- Holds a small motor-drive circuit board off an aluminium plate inside a robot.
- Board: 72 x 46 x 1.6 mm. Soldered pins stick out underneath, so it needs about 5 mm of air and must not touch metal.
- Two M3 screws, 64 mm apart on the board's long centre line, go through the board into threads in the plate.
- The next board stands beside it at a pitch of 50 mm.
- Plugs are pushed in from above near the board's edges, so its corners need support.
- Load: a few tens of grams, and the push of the plugs.
- Ten a year, for dry indoor air.

Ten small insulating parts a year do not justify a mould, so I print them in PA12 powder. The material keeps board and plate apart electrically.

The tray has the board's own outline, 72 x 46 mm, which leaves 4 mm to its neighbour. Its base is a frame only 1.6 mm thick with a 54 x 32 mm opening, so most of the space under the soldered pins stays free.

Two round posts, 7 mm across and 5 mm high, stand at the screws. The screws clamp board, post and plate in one straight line and do not bend the board. Four thinner posts, 3 mm across and just as high, support the corners when a plug is pushed in.

The screw holes are 3.4 mm clearance holes, because the threads are in the plate. No separate spacers can get lost during assembly.

The part in CadQuery (millimetres):

```python
"""Carrier tray."""

import cadquery as cq

CLEAR = {1.6: 1.8, 2: 2.4, 2.5: 2.9, 3: 3.4, 4: 4.5, 5: 5.5}
CARRIER, CARRIER_HOLES, TRAY_H = (72, 46), ((-32, 0), (32, 0)), 5

tray = (
    cq.Workplane("XY")
    .rect(*CARRIER)
    .rect(CARRIER[0] - 18, CARRIER[1] - 14)
    .extrude(1.6)
    .edges("|Z")
    .fillet(3)
)
posts = cq.Workplane("XY").pushPoints(CARRIER_HOLES).circle(3.5).extrude(TRAY_H)
pegs = (
    cq.Workplane("XY")
    .rarray(CARRIER[0] - 5, CARRIER[1] - 5, 2, 2)
    .circle(1.5)
    .extrude(TRAY_H)
)
holes = (
    cq.Workplane("XY")
    .pushPoints(CARRIER_HOLES)
    .circle(CLEAR[3] / 2)
    .extrude(TRAY_H)
)

result = tray.union(posts).union(pegs).cut(holes)
```
